- Sits under the screw that draws a chuck's flange onto its spindle and keeps it there.
- Datum: the floor of a round recess in the flange's front, 29 mm across and 3 mm deep. The flange's bore, 22 mm with a 0.5 mm chamfer, opens in that floor, and so does the bore's keyway, 6 mm wide and 2.8 mm deep.
- Spindle: its end lies 0.5 mm behind the floor and must not be touched.
- Screw: M8 x 20, head 13 mm across; at least 12 mm of it should be in the spindle.
- Chuck: fits over the flange. Its own recess ends 3.5 mm ahead of the datum, and from there on only its 22 mm bore is free.
- Load: the screw is tightened with 25 Nm, 25 / (0.2 x 0.008) = 15.6 kN. The joint must stay tight while the cutting force reverses.
- 500 a year.

The screw pulls in the middle and the flange resists only at the rim, so this washer is a small bridge over a 22 mm hole. It must not dish, or the joint loosens.

The chuck leaves 3.5 mm of height over the rim, but its bore is free further in. So I step the washer: a rim 28 mm across and 3 mm thick, and a middle 21 mm across and 6 mm thick that stands into the chuck's bore with 0.5 mm all round. Bending strength grows with the square of the thickness, so the middle is about four times as strong as a flat 3 mm washer.

The rim bears on a ring from 23 to 27.4 mm, less the keyway: 15,600 N / 160 mm² = 98 MPa. I turn it from toughened 42CrMo4 bar and part it off, since mild steel could yield in bending under the head.

The hole is 9 mm. Of the screw's 20 mm, 13.5 mm reaches into the spindle.

The part in OpenSCAD (millimetres):

```openscad
// End washer.

$fn = 96;

CLEAR_8 = 9;  // clearance hole for M8
CHUCK_BORE = 22;
FLANGE_SPIGOT = 3;
END_WASHER_D = 28;
END_WASHER_T = 6;  // thick enough to bridge the flange's bore under the screw
c = 0.3;  // chamfer of the outer corners
eps = 0.01;

flange_r = END_WASHER_D / 2;
spigot_r = (CHUCK_BORE - 1) / 2;

// Half outline (r, z) of the washer
WASHER_OUTSIDE = [
    [flange_r - c, 0],
    [flange_r, c],
    [flange_r, FLANGE_SPIGOT - c],
    [flange_r - c, FLANGE_SPIGOT],
    [spigot_r, FLANGE_SPIGOT],
    [spigot_r, END_WASHER_T - c],
    [spigot_r - c, END_WASHER_T],
];

module washer() {
    difference() {
        rotate_extrude()
            polygon(concat(WASHER_OUTSIDE, [[0, END_WASHER_T], [0, 0]]));
        translate([0, 0, -eps])
            cylinder(d = CLEAR_8, h = END_WASHER_T + 2 * eps);
    }
}

washer();
```
